A rod carries the motion of a crank down to a finger lever in a robotic gripper.
- Pivots 87.5 mm apart, each a 3 mm pin in a lined bush 4.5 mm outside and 3 mm wide. Crank and lever are 8 mm long and stay parallel.
- Datum: lower pivot, y up toward the crank, x away from the finger's axle.
- On the way up the rod passes a fixed tube of 14 mm bore, which runs from 15 to 61 mm above the finger's axle. The lower pivot moves between 4.9 and 8 mm from the tube's axis, on the +x side, and the rod lies between 1.6 and 4.6 mm to one side of that axis.
- When the finger is closed, a sleeve of 4.2 mm radius has its centre at (-6.93, 4).
- Up to 333 N, push or pull.
- Sixty a year; dry, indoors.

A straight rod would foul the tube: with its pivot 8 mm off the axis, it lies outside a bore of 7 mm radius. So the rod is cranked. Its middle runs 6 mm to the side of the line between the pivots, 5.5 mm wide, and its outer corner then stays 0.39 mm inside the bore.

The offset costs bending: 333 x 6 / 15.1 = 132 MPa in the middle, plus 20 direct. The tighter place is near the lower eye, where a hollow of 4.4 mm radius clears the sleeve by 0.2 mm and leaves about 3 mm of width. There I reckon 230 MPa in all.

Wear plate of 450 HB takes that easily and needs no hardening. The outline is laser-cut in 3 mm sheet, so the crank and the hollow cost no extra set-up. Both eyes are reamed in a jig for the bushes, and the rod is blackened.

The part in CadQuery (millimetres):

```python
"""Push rod. From its lower eye up +y to the crank. It is hollowed to clear the sleeve on the finger's axle when the finger is closed."""

import math
import cadquery as cq

BEARING_PRESS = 0.01
PLAY = 0.2
ROOT_Z = -13.5
OPEN = 60
HUB_R = 4.2
SLEEVE_ROOM = HUB_R + PLAY
LEVER = 8
FLEX_LEVER_ANGLE = 30
EYE_R = 3.2
LINK_WIDTH = 3.6
LINK_THICK = 3
ROD_OFFSET = 6
ROD_WIDTH = 5.5
ROD_KNEES = (14, 12)
BUSH = (3, 4.5, 3)
CRANK_Z = 74


def polar(radius, angle, about=(0, 0)):
    return about[0] + radius * math.cos(math.radians(angle)), about[1] + radius * math.sin(math.radians(angle))


FLEX_PIN = polar(LEVER, FLEX_LEVER_ANGLE - OPEN)
ROD_LENGTH = CRANK_Z - ROOT_Z


def tangent(centre, radius, other, other_radius=0.0):
    """Ends of the line that touches two circles on the right, going from the first to the second."""
    dx, dy = other[0] - centre[0], other[1] - centre[1]
    angle = math.degrees(math.atan2(dy, dx) - math.acos((radius - other_radius) / math.hypot(dx, dy)))
    return polar(radius, angle, centre), polar(other_radius, angle, other)


inner, outer = zip((-ROD_OFFSET - ROD_WIDTH / 2, -ROD_OFFSET + ROD_WIDTH / 2), ROD_KNEES)
lower = [inner, (-LINK_WIDTH / 2, 0), tangent((0, 0), EYE_R, outer)[0], outer]
eyes = [(0, 0), (0, ROD_LENGTH)]
rod = (
    cq.Workplane("XY")
    .polyline(lower + [(x, ROD_LENGTH - y) for x, y in lower[::-1]])
    .close()
    .extrude(LINK_THICK)
    .pushPoints([(-FLEX_PIN[0], -FLEX_PIN[1])])
    .circle(SLEEVE_ROOM)
    .cutBlind(LINK_THICK)
    .pushPoints(eyes)
    .circle(EYE_R)
    .extrude(LINK_THICK)
    .pushPoints(eyes)
    .circle((BUSH[1] - BEARING_PRESS) / 2)
    .cutBlind(LINK_THICK)
)

result = rod
```
